Removable panels close the hollow wall of an air shower. Beside each opening this part gives them a face to seal and screw against. In millimetres, x runs back from the passage face and y sideways from the opening's middle.

- It runs the wall's full height of 2000.
- Its sealing face lies at x = 15 and takes a foam strip that reaches from y = 325 to 344.
- The stile beside it is 1 thick sheet. Its reveal lies at y = 345 to 346 and ends at x = 14; the bend at its front ends at x = 4.
- The decks' front flanges end at y = 324.5.
- Two M5 clinch standoffs, shank 7.1, stand at y = 335, 800 and 1200 above the floor.
- Air at 400 Pa pushes the panel outward: 400 x 0.686 x 1.188 / 8 screws = 41 N each.
- It serves both sides of the opening. 960 a year.

A long, narrow angle is enough here: 304 sheet, 1.0 mm thick, laser-cut and folded once. One leg is spot-welded behind the stile's reveal, and the other is the sealing face.

The welded leg starts at x = 4, where the stile's own bend ends, so it lies flat on the reveal. The angle's inside radius of 1 mm takes up x = 14 to 15. The reveal stops at 14, just clear of it.

The sealing leg ends at y = 325. That carries the whole foam strip and leaves 0.5 mm to the decks' flanges at 324.5.

The two 7.1 holes are drilled in a jig for the standoffs. They lie 200 mm above and below the middle of the 2000 length, so the angle can be turned end for end and one part serves the left and the right side.

The model, in FreeCAD:

```python
"""Stile lip. The panels close on this angle, which is spot-welded inside the stile's reveal.
Here z = 0 is the middle of its length, 1000 above the floor."""

import math

import FreeCAD as App
import Part
from FreeCAD import Vector

PASSAGE_H = 2000
MODULE_L = 800
SHEET = 1
STILE_BEND = 3
STILE_W = 55
REBATE = 15
LIP = 20
END_Y = MODULE_L / 2
OPENING_Y = END_Y - STILE_W
STILE_SCREW_Z = (800, 1200)
STANDOFF_D = 7.1
X = Vector(1, 0, 0)


def holes(shape, d, places, way, reach=4):
    """Holes that reach so far to both sides of their places."""
    return shape.cut([Part.makeCylinder(d / 2, 2 * reach, p - way * reach, way) for p in places])


back = OPENING_Y + SHEET
z0 = -PASSAGE_H / 2
start = SHEET + STILE_BEND
end = OPENING_Y - LIP
inner = SHEET
outer = inner + SHEET
bend = Vector(REBATE - inner, back - inner, z0)
diagonal = Vector(math.sqrt(0.5), math.sqrt(0.5), 0)

a = Vector(start, back, z0)
b = Vector(bend.x, back, z0)
c = Vector(REBATE, bend.y, z0)
d = Vector(REBATE, end, z0)
e = Vector(REBATE + SHEET, end, z0)
f = Vector(REBATE + SHEET, bend.y, z0)
g = Vector(bend.x, back + SHEET, z0)
h = Vector(start, back + SHEET, z0)

section = Part.Wire([
    Part.LineSegment(a, b).toShape(),
    Part.Arc(b, bend + diagonal * inner, c).toShape(),
    Part.LineSegment(c, d).toShape(),
    Part.LineSegment(d, e).toShape(),
    Part.LineSegment(e, f).toShape(),
    Part.Arc(f, bend + diagonal * outer, g).toShape(),
    Part.LineSegment(g, h).toShape(),
    Part.LineSegment(h, a).toShape(),
])
piece = Part.Face(section).extrude(Vector(0, 0, PASSAGE_H))

LIP_HOLES = [Vector(REBATE, OPENING_Y - LIP / 2, z - PASSAGE_H / 2) for z in STILE_SCREW_Z]
piece = holes(piece, STANDOFF_D, LIP_HOLES, X)

result = piece
Part.show(result)
```
